At each end of a busbar duct, 101 mm wide and 125 mm high inside, this insulator closes the end and holds four blades of 75 x 6 mm. They lie 12.5 and 37.5 mm above and below the duct's middle. In a short circuit each blade pushes up or down with 2.1 kN. An earth blade lies 59.5 mm up, with a nut under it, 11 mm across and 4 mm deep, 12 mm off centre and 10.5 mm behind the outer face. On each side wall a plate 68 mm high, with nuts and screw tips, stands up to 6.8 mm inward, starting 4 mm behind the face. The walls have slots 13 x 4.5 mm, 47 mm behind the face and 48 mm above and below the middle. The next support is 119 mm behind the face. It works at 690 V, in warm air.

The blades' 2.1 kN rules the shape. A plain 3.6 mm face would bear it on a narrow edge, so each blade passes through a bush 18 mm deep with 3 mm walls above and below. Its slot, 79.8 x 6.5 mm, has round ends to ease the stress there. Upright 2.2 mm ribs tie the bushes to the top and bottom walls.

The rest is a cup 52.5 mm long with 2.2 mm walls, deep enough to reach the wall slots. Four lugs, 3 mm high and 11 mm long, sit in them and hold it endwise. Its sides step in to 43 mm from the centre over 84 mm of height, clear of the nut plates, and the top has a recess 46 mm wide for the earth blade's nut. The face runs on sideways in front of the nut plates. I mould it in flame-retardant glass-filled PBT; the side recesses need two slides. Strength when hot is the narrow margin and needs a short-circuit test.

CAD program (CadQuery, mm):

```python
"""End insulator. A cup, rim on z = 0 and outer face on z = 52.5; y runs up from the duct's middle. The blades pass through round-ended slots in the bushes of its floor, which bears their fault force."""

import cadquery as cq

HEIGHT, DEPTH, SHEET = 146, 113, 1
LIP_H = 9.5
LIP_OUT = 5
SIDE_Y, FLOOR_Z = DEPTH / 2 - LIP_OUT, HEIGHT / 2 - LIP_H
DUCT_Y, DUCT_Z = SIDE_Y - SHEET, FLOOR_Z - SHEET
LUG_PITCH = 96
NUT_PLATE_T = 1.5
PLAY, DRAFT, DEEP_DRAFT, WALL = 0.2, 1, 0.5, 2.2
BAR_W = 75
BAR_T = 6
BAR_PITCH = 25
BAR_ZS = [(k - 1.5) * BAR_PITCH for k in range(4)]  # L3, L2, L1, N
EARTH_T = 3
EARTH_Z = DUCT_Z - EARTH_T
COMB_WEB = 3.6
COMB_WALL = 3
BAR_SLOT = (BAR_W + 4.8, BAR_T + 0.5)
PLUG_L, PLUG_FACE, LUG, CORNER_R, ROOT_R = 52.5, COMB_WEB, (11, 3), 3.5, 0.6  # end insulator behind its face
BUSH, BUSH_L, PLATE_ROOM, NUT_ROOM = (84, BAR_SLOT[1] + 2 * COMB_WALL), 18, (15, 84), (46, 16)
PLUG_FLANGE = (2 * (DUCT_Y - NUT_PLATE_T - 2 * PLAY), PLATE_ROOM[1] + CORNER_R)  # the face runs on beside the bushes


def boss(body, places, size, z0, z1, taper):
    """Adds a block at each place, of that size at z0 and narrowing toward z1."""
    plane = cq.Plane(origin=(0, 0, z0), xDir=(1, 0, 0), normal=(0, 0, 1 if z1 > z0 else -1))
    block = cq.Workplane(plane).rect(*size).extrude(abs(z1 - z0), taper=taper)
    for px, py in places:
        body = body.union(block.translate((px, py, 0)))
    return body


def pair(x, y=0):
    return [(-x, y), (x, y)]


def four(x, pitch):
    return pair(x, -pitch / 2) + pair(x, pitch / 2)


PHASES = [(0, z) for z in BAR_ZS]

top, bottom, y = EARTH_Z - PLAY, PLAY - DUCT_Z, DUCT_Y - PLAY / 2
plate_x, plate_y = DUCT_Y - PLATE_ROOM[0] / 2, PLATE_ROOM[1] / 2
nut_x, nut_y = NUT_ROOM[0] / 2, EARTH_Z - NUT_ROOM[1] / 2
half = [
    (y, bottom),
    (y, -plate_y),  # room for the nut plates
    (plate_x, -plate_y),
    (plate_x, plate_y),
    (y, plate_y),
    (y, top),
    (nut_x, top),  # room for the earth bar's nut
    (nut_x, nut_y),
]
points = half + [(-px, py) for px, py in reversed(half)]
outline = cq.Wire.makePolygon([cq.Vector(px, py, 0) for px, py in points], close=True)
outline = outline.fillet2D(CORNER_R, outline.Vertices())

plug = cq.Workplane("XY").add(outline).toPending().extrude(PLUG_L, taper=DEEP_DRAFT)
cavity = (
    cq.Workplane("XY")
    .add(outline)
    .toPending()
    .offset2D(-WALL)
    .extrude(PLUG_L - PLUG_FACE, taper=DEEP_DRAFT)
)
plug = plug.cut(cavity)

uprights = pair((BUSH[0] - WALL) / 2, (top + bottom) / 2)  # tie the bushes' ends to the top and bottom walls
for places, size in ((PHASES, BUSH), (uprights, (WALL, top - bottom - WALL))):
    plug = boss(plug, places, size, PLUG_L - PLUG_FACE, PLUG_L - BUSH_L, DEEP_DRAFT)
plug = plug.edges().filter(lambda e: abs(e.Center().z - (PLUG_L - PLUG_FACE)) < PLAY).fillet(ROOT_R)
plug = boss(plug, [(0, 0)], PLUG_FLANGE, PLUG_L - PLUG_FACE, PLUG_L, DRAFT)

# the slots widen from the face toward the rim
slots = (
    cq.Workplane(cq.Plane(origin=(0, 0, PLUG_L), xDir=(1, 0, 0), normal=(0, 0, -1)))
    .pushPoints(PHASES)
    .slot2D(*BAR_SLOT)
    .extrude(BUSH_L, taper=-DEEP_DRAFT)
)
plug = plug.cut(slots)
plug = boss(plug, four(DUCT_Y, LUG_PITCH), (2 * SHEET, LUG[1]), 0, LUG[0], DEEP_DRAFT)

result = plug
```
